An obstacle sensor sits on top of a quadcopter, and this is the lower half of its box. Datum: the middle of the seat on the aircraft's shell, z up, nose toward -y.

The seat is flat, 26 x 17.4 mm with round ends. A curb on it is 23.2 x 14.6 mm and 2.5 mm high. Two windows in the shell run from 6.6 to 8.6 mm fore and aft of the middle, 6.3 mm wide in front and 4.3 mm behind; the shell's underside there is at z -4.5. A plug comes through a 6.5 x 3.8 mm opening at y -2.8.

A circuit board, 17.2 x 27 mm, lies with its underside at z 5.8. Two 1.4 mm screws pass up through it at (5.2, 5.2) and (-5.2, -5.2) into the lid. The lid meets this half at z 10.2, where four 3 mm lamps look out, one from the middle of each side.

The box must resist a 10 N pull, yet come off by hand. 100,000 a year.

Holding at 10 N but releasing by hand calls for snap clips with sloping barbs. Two clips reach down through the shell's windows and hook under it. They are 6 and 4 mm wide like the windows, so the sensor goes on one way only.

A clip is 1.22 mm thick at its root and 8.7 mm long to the tip of its barb, and it bends by about 0.54 mm to pass. The strain is 1.5 x 1.22 x 0.54 / 8.7² = 1.3%, which ABS stands for occasional use. The barbs' holding faces lie 52° to the pull. I expect release at 20 to 30 N, to be tested.

A hollow neck, 25.6 x 17 mm, stands on the seat and fits round the curb with 0.1 mm a side. Sideways knocks go there and spare the clips.

The box is moulded with 1.1 mm walls. Pins of the core pass through the floor and form the tops of the barbs, so these need no slide. Four posts carry the board, and half of each lamp port lies in the rim.

The shallow panel in each end runs right down through the underside. If it stopped 1 mm short, the ledge below it would stand out 0.3 mm and catch in the mould, which would then need a slide at each end.

The model, in FreeCAD:

```python
"""Sensor base. The middle of the seat, the brief's datum, is at (0, 0, 57.5) here; the axes point the same way."""

import math
import FreeCAD as App
import Part
from FreeCAD import Vector

DRAFT = 1.0
SMALL = 1.4
SENSOR_SEAT = 57.5
SENSOR_LOW = 61.3
SENSOR_SEAM = 67.7
SENSOR_WALL = 1.1
SENSOR_L, SENSOR_W, CHEEK_W, SIDE_W, SIDE_L = 30, 20.2, 24.2, 26.4, 12.5
NECK_L, NECK_W, PANEL_RIM, PANEL_DEPTH = 25.6, 17, 1.0, 0.3
CLIP_Y = 8
CLIP_W = {-1: 6, 1: 4}
CLIP_Z = 53
BARB = [(0.5, 0.08), (1.1, -0.38)]  # a clip's holding face, out from CLIP_Y and up from CLIP_Z
PORT_D = 5.4
PORT_BORE = 3.3
SENSOR_SCREWS = [(5.2, 5.2), (-5.2, -5.2)]
SENSOR_BOARD_Z = 63.3
SENSOR_LEAD_Y = -2.8


def tan(angle):
    return math.tan(math.radians(angle))


def peg(d, z0, z1, at=(0, 0), draft=DRAFT):
    """A round boss or core pin that is d across at z0 and narrows toward z1."""
    start, way, height = Vector(at[0], at[1], z0), Vector(0, 0, z1 - z0), abs(z1 - z0)
    if not draft:
        return Part.makeCylinder(d / 2, height, start, way)
    return Part.makeCone(d / 2, d / 2 - height * tan(draft), height, start, way)


def rod(d, start, end):
    """The same between two points, without draft."""
    way = Vector(*end) - Vector(*start)
    return Part.makeCylinder(d / 2, way.Length, Vector(*start), way)


def oblong(x0, x1, y0, y1, z=0, r=0):
    """A closed rectangle with corners of radius r."""
    if not r:
        return Part.makePolygon([Vector(x0, y0, z), Vector(x1, y0, z), Vector(x1, y1, z), Vector(x0, y1, z), Vector(x0, y0, z)])
    corners = [(x0 + r, y0 + r, 180), (x1 - r, y0 + r, 270), (x1 - r, y1 - r, 0), (x0 + r, y1 - r, 90)]
    arcs = [Part.makeCircle(r, Vector(x, y, z), Vector(0, 0, 1), a, a + 90) for x, y, a in corners]
    edges = []
    for i, arc in enumerate(arcs):
        edges += [Part.makeLine(arcs[i - 1].Vertexes[-1].Point, arc.Vertexes[0].Point), arc]
    return Part.Wire(edges)


def rib(x0, x1, y0, y1, z0, z1, draft=DRAFT, r=0):
    """A rib, pad or pocket that has its full size at z0 and narrows toward z1."""
    x0, x1, y0, y1, less = min(x0, x1), max(x0, x1), min(y0, y1), max(y0, y1), abs(z1 - z0) * tan(draft)
    return Part.makeLoft([oblong(x0, x1, y0, y1, z0, r), oblong(x0 + less, x1 - less, y0 + less, y1 - less, z1, r and max(r - less, 0.2))], True, True)


def slot(length, width, z):
    """A closed slot outline, long in y."""
    r, y = width / 2, (length - width) / 2
    return Part.Wire([
        Part.makeLine(Vector(r, -y, z), Vector(r, y, z)),
        Part.Arc(Vector(r, y, z), Vector(0, y + r, z), Vector(-r, y, z)).toShape(),
        Part.makeLine(Vector(-r, y, z), Vector(-r, -y, z)),
        Part.Arc(Vector(-r, -y, z), Vector(0, -y - r, z), Vector(r, -y, z)).toShape(),
    ])


def neck(length, width, z0, z1):
    """A solid slot that has its full size at z0 and narrows toward z1."""
    less = 2 * abs(z1 - z0) * tan(DRAFT)
    return Part.makeLoft([slot(length, width, z0), slot(length - less, width - less, z1)], True, True)


def across(points, x0, x1):
    """A side profile (y, z) run from x0 to x1."""
    corners = [Vector(x0, y, z) for y, z in points]
    return Part.Face(Part.makePolygon(corners + corners[:1])).extrude(Vector(x1 - x0, 0, 0))


def lead_window(z0, z1):
    """Lets the sensor's plug through."""
    return Part.makeBox(6.5, 3.8, z1 - z0, Vector(-3.25, SENSOR_LEAD_Y - 1.9, z0))


def sensor_form(inset):
    """The solid base: a box with a cheek and a port block on each side."""
    box, cheek, block = SENSOR_LOW, SENSOR_LOW + 1.2, SENSOR_LOW + 1.3
    parts = []
    for wide, long, end, r in ((SENSOR_W, SENSOR_L + 2 * PANEL_DEPTH * (not inset), box, 0.6), (CHEEK_W, SENSOR_L - 1, cheek, 0.6), (SIDE_W, SIDE_L, block, 0.4)):
        parts.append(rib(inset - wide / 2, wide / 2 - inset, inset - long / 2, long / 2 - inset, SENSOR_SEAM, end + inset, 1.5, 0 if inset else r))
    form = parts[0].fuse(parts[1]).fuse(parts[2]).removeSplitter()
    if not inset:  # a shallow panel in each end, which runs out past the box's floor, so that the mould needs no slide
        z = box - 0.1
        for s in (1, -1):
            y0, y1 = SENSOR_L / 2, SENSOR_L / 2 - abs(z - SENSOR_SEAM) * tan(1.5)
            form = form.cut(across([(s * y0, SENSOR_SEAM), (s * y1, z), (s * (y1 + 0.6), z - 0.6), (s * (y0 + 1), SENSOR_SEAM)], PANEL_RIM - SENSOR_W / 2, SENSOR_W / 2 - PANEL_RIM))
    return form


def sensor_half():
    """A hollow half with its four half ports."""
    ends = [((x, y, SENSOR_SEAM), (-x, -y, SENSOR_SEAM)) for x, y in ((SIDE_W / 2 + 0.9, 0), (0, SENSOR_L / 2 + 1.2))]
    below = Part.makeBox(40, 40, 10, Vector(-20, -20, SENSOR_SEAM - 10))
    half = sensor_form(0)
    for pair in ends:
        half = half.fuse(rod(PORT_D, *pair).common(below))
    half = half.removeSplitter().cut(sensor_form(SENSOR_WALL))
    for pair in ends:
        half = half.cut(rod(PORT_BORE, *pair))
    return half


def clip_windows():
    """The room over each barb, right through the floor."""
    top = SENSOR_LOW + SENSOR_WALL + 0.5 - CLIP_Z
    window = [*BARB, (1.6, BARB[1][1]), (1.7, top), (0.41, top)]
    return [across([(s * (CLIP_Y + y), CLIP_Z + z) for y, z in window], -w / 2, w / 2) for s, w in CLIP_W.items()]


floor = SENSOR_LOW + SENSOR_WALL
base = sensor_half()
base = base.fuse(neck(NECK_L, NECK_W, SENSOR_LOW, SENSOR_SEAT)).removeSplitter()
base = base.cut(neck(NECK_L - 2 * SENSOR_WALL, NECK_W - 2 * SENSOR_WALL, SENSOR_SEAT, SENSOR_LOW))
# Two clips hook under the upper shell; their barbs, 52 degrees to the pull, take up the play and let go at 20 to 30 N
for s, w in CLIP_W.items():
    base = base.fuse(rib(-w / 2, w / 2, s * (CLIP_Y - 0.8), s * (CLIP_Y + 0.6), SENSOR_LOW, CLIP_Z + BARB[0][1], 0.5))
    hook = [(-0.72, BARB[0][1]), *BARB, (1.1, -0.8), (0.4, -2.2), (-0.65, -2.2)]
    base = base.fuse(across([(s * (CLIP_Y + y), CLIP_Z + z) for y, z in hook], 0.08 - w / 2, w / 2 - 0.08))
base = base.removeSplitter()
for window in clip_windows():
    base = base.cut(window)
for x, y in SENSOR_SCREWS:
    base = base.fuse(peg(3.6, floor, SENSOR_BOARD_Z, (x, y)))
    base = base.fuse(peg(2, floor, SENSOR_BOARD_Z, (-x, y)))
base = base.removeSplitter().cut(lead_window(SENSOR_LOW, floor))
for at in SENSOR_SCREWS:
    base = base.cut(peg(SMALL + 0.2, SENSOR_LOW, SENSOR_BOARD_Z, at, 0))

result = base.removeSplitter()
Part.show(result)
```
